The two uprights of a lift mast need tying together near the top. They are steel channels with their backs in one plane and their outer faces 720 mm apart; each back flange is 60 wide. In front of that plane, in the middle, the ram's sheaves and chains rise past with only 7 mm to spare. Behind it, a scanner beam of under 10 kg is held by four M8 screws, 133 and 161 back and 305 to each side. Two stop blocks that end the carriage's travel sit on top, each on M12 screws 15 and 40 back, 276 out, and each is pushed up with about 10 kN, 18 in front of that plane. A limit switch hangs beneath one of them on two M3 screws. One per mast, 100 masts a year.

Tie, stop seat and scanner support lie at one height, so a single 20 mm S355 plate does all three. It is plasma-cut, tapped and welded to the uprights.

The tie is a strip 60 deep that lies wholly behind the channels' backs, out of the sheaves' way. At each end an ear wraps round the channel's outer face and runs 95 along it, with 1 mm of play for fitting. That adds weld length and keeps the uprights from spreading.

Two arms, 60 wide, reach 177 back and take the scanner beam's screws.

The stops sit close to the uprights on purpose. Their 10 kN acts only 24 mm inside the flange's edge, so the bare strip sees 240 N·m / (60 × 20²/6) = 60 MPa. It also twists the strip with 10 kN × 48 mm, for about 75 MPa of shear. The plate also gives the M12 screws 15 mm of engaged thread.

The model, in CadQuery:

```python
"""Mast head. x runs forward, with the channels' backs at x = 15; y = 0 is the mast's middle, and z = 0 the plate's underside."""

import cadquery as cq

PITCH = {3: 0.5}


def grid(xs, ys):
    return [(x, y) for x in xs for y in ys]


def both(*values):
    return [side * v for v in values for side in (-1, 1)]


MAST_X, MAST_Y, CHANNEL = 95, 360, (160, 60, 18)
MAST_BACK = MAST_X - CHANNEL[0] / 2
HEAD_T, HEAD_BACK, HEAD_WRAP, HEAD_EAR = 20, -45, 110, 25
ARM_Y = 305
ARM_W = 60
ARM_END = -162
STOP_X = -1
STOP_Y = 276
STOP_HOLES = grid((STOP_X - 24, STOP_X + 1), both(STOP_Y))
BEAM_ROWS = (-146, -118)
BEAM_HOLES = grid(BEAM_ROWS, both(ARM_Y))
CHEEK_TAIL = 25
SENSOR = (26, 40, 12)
SWITCH_HOLES = grid(both(8.5), [10])
SWITCH_GAP = 2
TOP_SWITCH_AT = (CHEEK_TAIL - SWITCH_GAP - SENSOR[1] / 2, -STOP_Y)


def blind_threads(body, d, depth, plane, at):
    """Tapped holes under the plane, drilled three pitches deeper."""
    return (
        body.copyWorkplane(cq.Workplane(plane))
        .pushPoints(at)
        .hole(d, depth)
        .pushPoints(at)
        .hole(d - PITCH[d], depth + 3 * PITCH[d])
    )


def plate(points, t):
    """An outline through points (x, y), or (x, y, corner radius), extruded by t."""
    body = cq.Workplane("XY").polyline([p[:2] for p in points]).close().extrude(t)
    for p in points:
        if len(p) == 3:
            corner = cq.selectors.NearestToPointSelector((p[0], p[1], t / 2))
            body = body.edges("|Z").edges(corner).fillet(p[2])
    return body


def about_x(half):
    return half + [(p[0], -p[1], *p[2:]) for p in half[::-1]]


ear, inner, outer = MAST_Y + HEAD_EAR, ARM_Y - ARM_W / 2, ARM_Y + ARM_W / 2
head = plate(
    about_x([
        (MAST_BACK, MAST_Y + 1),
        (HEAD_WRAP, MAST_Y + 1),
        (HEAD_WRAP, ear, 10),
        (HEAD_BACK + 30, ear, 20),
        (HEAD_BACK - 20, outer, 20),
        (ARM_END, outer, 5),
        (ARM_END, inner, 5),
        (HEAD_BACK, inner, 20),
    ]),
    HEAD_T,
)
head = head.faces(">Z").workplane(origin=(0, 0, 0)).pushPoints(BEAM_HOLES).hole(8)
head = head.faces(">Z").workplane(origin=(0, 0, 0)).pushPoints(STOP_HOLES).hole(12)

switch_plane = cq.Plane(origin=(*TOP_SWITCH_AT, 0), xDir=(0, -1, 0), normal=(0, 0, -1))
head = blind_threads(head, 3, 7, switch_plane, SWITCH_HOLES)

result = head
```
